Floor of a charging robot's sliding housing, splashed from below; 120 a year. It carries about 95 kg, a payload of 30 kg and an arm's 375 N m tipping moment. Datum: underside z 0, slide axis y 0; positions as x; y.

Threads below: M5 at −142±18 and 404±18; ±62±16, and 237, 249; ±24. Stop lug's M5 screws, from below: −354, −330; 0. A fixed motor, 60 wide, sweeps x −265 to 147 and reaches z 9.

Frames above, screwed from below: M5 −385; ±86, ±98. M6 −55, 338; ±88. M8 354, 452, 488; ±59.

Units screwed from above: M5 −432, −404; 82, −453, −435; 62, −455; −54, 260; ±95, 365; −20. M4 −443, −393; 5, −459, −399; −85, 523; ±16, ±96.

Lead bush, 16 across: 305; −92. Covers: x −474, 553; y ±110.

This plate is both the machine's chassis and the bottom of a wet-side enclosure. I mill it from 12 mm 6061 plate, 1,017 × 208 mm. That leaves 5 mm to the covers at the ends and 6 mm at the sides for a foam seal.

The motor below rises 9 mm into the plate. A through slot would clear it but open the housing to splash. I mill a pocket 9.5 mm deep from below instead, 66 mm wide from x −275 to 158. A 2.5 mm skin stays on top, and 71 mm of full thickness runs down each side to carry the bending.

Screws that go down into the slide have their heads sunk 5.5 mm in the top. Frames above are held from below through plain holes. The small units, the stop lug and the earth studs get M4 and M5 threads straight in the plate, 12 mm long, so no loose nuts are needed underneath. One 16 mm hole takes the sealed lead bush.

All 52 screw holes go right through this wet floor, and bare threads would let water in. So I have the screws set in sealant, and any that is taken out later needs it fresh. The six earth screws have to go in dry for good contact. Once they are tight, their holes are closed with sealant from below, before the plate goes on the slide.

The model, in FreeCAD:

```python
"""Platform. Its underside, the brief's z 0, lies at z 67 here."""

import FreeCAD as App
import Part
from FreeCAD import Vector

BUFFER_X = -540
BUFFER_D = 16
ARM_X = 420
CLEAR = {2.5: 2.9, 3: 3.4, 4: 4.5, 5: 5.5, 6: 6.6, 8: 9}
COUNTERBORE = {3: 6.5, 4: 8.2, 5: 9.5, 6: 11}
SLIDE_RANGE = (-170, 70)
RAIL_BLOCK = dict(w=44, low=4.6, h=30, length=77.5, body=50.5, holes=(18, 16), screw=5, deep=6)  # HGH20CA
RAIL_Y = 62
BLOCK_X = (-142, 404)
NUT_BLOCK_X = 215
NUT_BLOCK_SCREWS = [(x, y) for x in (22, 34) for y in (-24, 24)]
LUG, LUG_SCREW_X = (40, 14, 31), 12
PLATFORM_X, PLATFORM_W, PLATFORM_Z, PLATFORM_SLOT, CHAIN_HOLE = (-469, 548), 208, (67, 79), ((-275, 158), 66, 9.5), (305, -92, 16)
BEARING_WALL = (-63, -47)
FRONT_WALL = (332, 344)
WALL_FOOT_Y = 88
POST = (-391, -379)
POST_SCREW_Y = (86, 98)
CHEEK_Y = (52, 66)
CHEEK_FEET = (-66, 32, 68)
FILTER = (-429, -85, 50, 35, 40)
EAR = 10
BATTERY, SHUNT = (523, -56, 70, 37, 70), (523, 56, 70, 37, 70)  # these two stand across the platform
DIN_AT = (-418, 5)
DIN_SCREW_X = 25
INLET_X = -418
INLET_FOOT_SCREWS = [(-14, 82), (14, 82)]
EARTHS = [(-453, 62), (260, -95), (260, 95), (365, -20), (-455, -54), (-435, 62)]
SIDES = (-1, 1)


def both(*points):
    """Each (x, y) and its mirror images in both axes."""
    return sorted({(i * x + 0, j * y + 0) for x, y in points for i in SIDES for j in SIDES})


def drill(shape, d, depth, points):
    """Holes down from points on the top face."""
    return shape.cut([Part.makeCylinder(d / 2, depth, Vector(x, y, top - depth)) for x, y in points])


def tap(shape, size, depth, points):
    """Tapped holes."""
    return drill(shape, size, depth, points)


def counterbore(shape, size, sink, depth, points):
    shape = drill(shape, CLEAR[size], depth, points)
    return drill(shape, COUNTERBORE[size], sink, points)


def rounded(x, y, z, thickness, radius):
    """A slab between two values on each of x and y, standing on z, with round corners."""
    box = Part.makeBox(x[1] - x[0], y[1] - y[0], thickness, Vector(x[0], y[0], z))
    return box.makeFillet(radius, [e for e in box.Edges if e.BoundBox.ZLength > thickness / 2])


LUG_X = BUFFER_X + (BUFFER_D + LUG[0]) / 2 - SLIDE_RANGE[0]
LUG_SCREWS = [(LUG_X + side * LUG_SCREW_X, 0) for side in SIDES]
POST_FEET = [(sum(POST) / 2, side * y) for y in POST_SCREW_Y for side in SIDES]
SHOE_SCREWS = [(x + dx, side * RAIL_Y + dy) for x in BLOCK_X for side in SIDES for dx, dy in both(RAIL_BLOCK["holes"])]
NUT_BLOCK_TOPS = [(NUT_BLOCK_X + x, y) for x, y in NUT_BLOCK_SCREWS]
WALL_FEET = [(sum(wall) / 2, side * WALL_FOOT_Y) for wall in (BEARING_WALL, FRONT_WALL) for side in SIDES]
PEDESTAL_FEET = [(ARM_X + x, side * sum(CHEEK_Y) / 2) for x in CHEEK_FEET for side in SIDES]
DIN_SCREWS = [(DIN_AT[0] + side * DIN_SCREW_X, DIN_AT[1]) for side in SIDES]
INLET_FEET = [(INLET_X + x, y) for x, y in INLET_FOOT_SCREWS]
PLATFORM_T, SHOE_SINK = PLATFORM_Z[1] - PLATFORM_Z[0], 5.5


def ears(unit):
    """Where the two screws of an electrical unit stand."""
    reach = (unit[2] + EAR) / 2
    return [(unit[0], unit[1] + side * reach) if unit in (BATTERY, SHUNT) else (unit[0] + side * reach, unit[1]) for side in SIDES]


top = PLATFORM_Z[1]
part = rounded(PLATFORM_X, (-PLATFORM_W / 2, PLATFORM_W / 2), PLATFORM_Z[0], PLATFORM_T, 4)
part = part.cut(rounded(PLATFORM_SLOT[0], (-PLATFORM_SLOT[1] / 2, PLATFORM_SLOT[1] / 2), PLATFORM_Z[0], PLATFORM_SLOT[2], 10))  # the slide's motor passes here
# All screw holes go through. Screws are set in sealant; the earth screws go in dry, and their holes are closed with sealant from below
part = counterbore(part, 5, SHOE_SINK, PLATFORM_T, SHOE_SCREWS + NUT_BLOCK_TOPS)
part = drill(part, CLEAR[5], PLATFORM_T, POST_FEET)
part = drill(part, CLEAR[6], PLATFORM_T, WALL_FEET)
part = drill(part, CLEAR[8], PLATFORM_T, PEDESTAL_FEET)
part = drill(part, CHAIN_HOLE[2], PLATFORM_T, [CHAIN_HOLE[:2]])
part = tap(part, 5, PLATFORM_T, LUG_SCREWS + INLET_FEET + EARTHS)
part = tap(part, 4, PLATFORM_T, DIN_SCREWS + ears(FILTER) + ears(BATTERY) + ears(SHUNT))

result = part
Part.show(result)
```
